Design the top and upper sides of a rack chassis 445 wide, which must pass a 450 mm opening. Datum: underside, middle, rear face; y runs forward.

- The base's sides end at z = 57, in the same outer plane.
- Flat inner walls have their outer faces at x = ±218.8. Join them at y = 45, 255, 475 and 695, z = 80 and 292.
- Ears 2.5 thick fill the gap to those walls near the front, riveted at y = 749, z = 90, 190 and 280. Mouldings on the ears reach x = ±241 at y = 779 to 795, and you cover their tops.
- Partitions and guides meet the roof's inner face at z = 306.2, where sleds pass 4 below it. Rivet the partitions at x = ±43.7 and ±133.7, y = 300, 460, 615 and 772, and the guides at x = ±88.7 and ±178.7, y = 420, 590 and 760.
- Trim strips at the rear need a screw each at x = ±216.3, z = 291. Switches slide past at x = ±212.
- Lifting handles hook into upright 20 x 9 openings at y = 400, 505, 600 and 690, z = 180 and 268. At least four share 650 N.

Hands reach in under the rear edge; stay above z = 301 there. Indoor air. 4,000 a year.

One sheet of 1.2 mm galvanised steel, punched and folded into a U, covers the roof and both sides. At 4,000 a year a turret punch needs no large die. The sides stop at z = 57.3, just clear of the base.

The inner walls lie 2.5 mm behind the skin, so round dimples 2.5 deep reach them. The flat rivet heads sit inside the dimples, and the width stays 445. Rivets through the roof and the ears are countersunk, which keeps the outside flat. Under the roof, flanges 1.2 thick and rivet tails of 1.5 leave the sleds 1.3.

The rear edge is folded under in an open hem 4.4 high. It gives hands a round edge, and its underside at z = 303 clears the limit. Small tabs folded in from the sides take the strips' screws. At the front the roof widens to 482 over the ears' mouldings.

Four lifting slots sharing 650 N carry 163 N each. On an edge 9 x 1.2 that is 15 MPa, so the slots need no reinforcement.

The part in CadQuery (millimetres):

```python
"""Hood."""

import cadquery as cq

WIDTH, HEIGHT, FRONT = 445, 307.4, 795
T = 1.2
GAP = 2.5                                       # between skin and wall; the ears are as thick
SKIN, ROOF = WIDTH / 2 - T, HEIGHT - T          # inner faces
WALL = SKIN - GAP - T
WAIST = 57
SIDES = (-1, 1)
RIVET_HOLE = 3.1
RIVET_SINK = 4.5
RIVET_EDGE = 7.7
HEM_R, HEM_L = 1, 7                             # the hems are open, so that the sheet does not crack
HEM_H = 2 * (T + HEM_R)
EAR_X = 241
EAR_Y = 779
SKIN_END = EAR_Y - 6                            # the skin's bends end short of the ears
STRIP_SCREW = (216.3, 291)
COLUMN_X, PARTITION_X = 36, 126
BAY_X = (81, 171)                               # the double bays on either side

PARTITION_HEADS = [(s * (x + RIVET_EDGE), y) for s in SIDES for x in (COLUMN_X, PARTITION_X) for y in (300, 460, 615, 772)]
ROOF_GUIDES = [(s * (x + RIVET_EDGE), 590 + y) for s in SIDES for x in BAY_X for y in (-170, 0, 170)]
SKIN_Y = (45, 255, 475, 695)
HOOD_RIVETS = [(y, z) for y in SKIN_Y for z in (80, 292)]
EAR_RIVETS = [(EAR_Y - 30, z) for z in (90, 190, 280)]


def block(x0, x1, y0, y1, z0, z1):
    return cq.Workplane("XY", origin=(x0, y0, z0)).box(x1 - x0, y1 - y0, z1 - z0, centered=False)


def hem(z, half):
    """The rear edge of a sheet whose top lies at z, folded under."""
    r = HEM_H / 2
    return (
        cq.Workplane("YZ")
        .moveTo(HEM_L, z)
        .lineTo(r, z)
        .threePointArc((0, z - r), (r, z - HEM_H))
        .lineTo(HEM_L, z - HEM_H)
        .lineTo(HEM_L, z - HEM_H + T)
        .lineTo(r, z - HEM_H + T)
        .threePointArc((r - HEM_R, z - r), (r, z - T))
        .lineTo(HEM_L, z - T)
        .close()
        .extrude(half, both=True)
    )


x, z = STRIP_SCREW
rim = WAIST + 0.3

# the skin, with an inside radius of one thickness
inside = block(-SKIN, SKIN, 0, SKIN_END, rim, ROOF).edges("|Y and >Z").fillet(T)
hood = (
    block(-WIDTH / 2, WIDTH / 2, 0, SKIN_END, rim, HEIGHT)
    .edges("|Y and >Z")
    .fillet(2 * T)
    .cut(inside)
    .union(block(4 - SKIN, SKIN - 4, SKIN_END, FRONT, ROOF, HEIGHT))
    .union(block(-EAR_X, EAR_X, EAR_Y, FRONT, ROOF, HEIGHT))
    .cut(block(-WIDTH, WIDTH, 0, 4, z - 7, HEIGHT))
    .union(hem(HEIGHT, WALL - 1))
)

# tabs for the edge strips' screws
tabs = (
    cq.Workplane("XY", origin=(0, 0, z - 5))
    .moveTo(x - 4, 0)
    .lineTo(WIDTH / 2 - 2 * T, 0)
    .tangentArcPoint((2 * T, 2 * T))
    .lineTo(WIDTH / 2, 8)
    .lineTo(SKIN, 8)
    .lineTo(SKIN, 2 * T)
    .tangentArcPoint((-T, -T))
    .lineTo(x - 4, T)
    .close()
    .extrude(10)
    .mirror("YZ", union=True)
)
screws = cq.Workplane("XZ").pushPoints([(s * x, z) for s in SIDES]).circle(2.3 / 2).extrude(4, both=True)
hood = hood.union(tabs).cut(screws)

# slots for the lifting handles
slots = (
    cq.Workplane("YZ")
    .pushPoints([(y, z) for y in (400, 505, 600, 690) for z in (180, 268)])
    .slot2D(20, 9, 90)
    .extrude(WIDTH, both=True)
)
hood = hood.cut(slots)

# dimples that bridge the gap to the walls
dimples = (
    cq.Workplane("ZY", origin=(SKIN, 0, 0))
    .pushPoints([(z, y) for y, z in HOOD_RIVETS])
    .circle(9 / 2 + GAP)
    .extrude(GAP, taper=45)
)
hollows = dimples.translate((T, 0, 0))
rivets = cq.Workplane("YZ").pushPoints(HOOD_RIVETS).circle(RIVET_HOLE / 2).extrude(WIDTH, both=True)
hood = (
    hood.union(dimples.mirror("YZ", union=True))
    .cut(hollows.mirror("YZ", union=True))
    .cut(rivets)
)

# holes that are countersunk on the outer faces
hood = (
    hood.copyWorkplane(cq.Workplane("XY", origin=(0, 0, HEIGHT)))
    .pushPoints(PARTITION_HEADS + ROOF_GUIDES)
    .cskHole(RIVET_HOLE, RIVET_SINK, 90, depth=2 * T)
)
for s in SIDES:
    side = cq.Plane(origin=(s * WIDTH / 2, 0, 0), xDir=(0, s, 0), normal=(s, 0, 0))
    hood = (
        hood.copyWorkplane(cq.Workplane(side))
        .pushPoints([(s * y, z) for y, z in EAR_RIVETS])
        .cskHole(RIVET_HOLE, RIVET_SINK, 90, depth=2 * T)
    )

result = hood
```
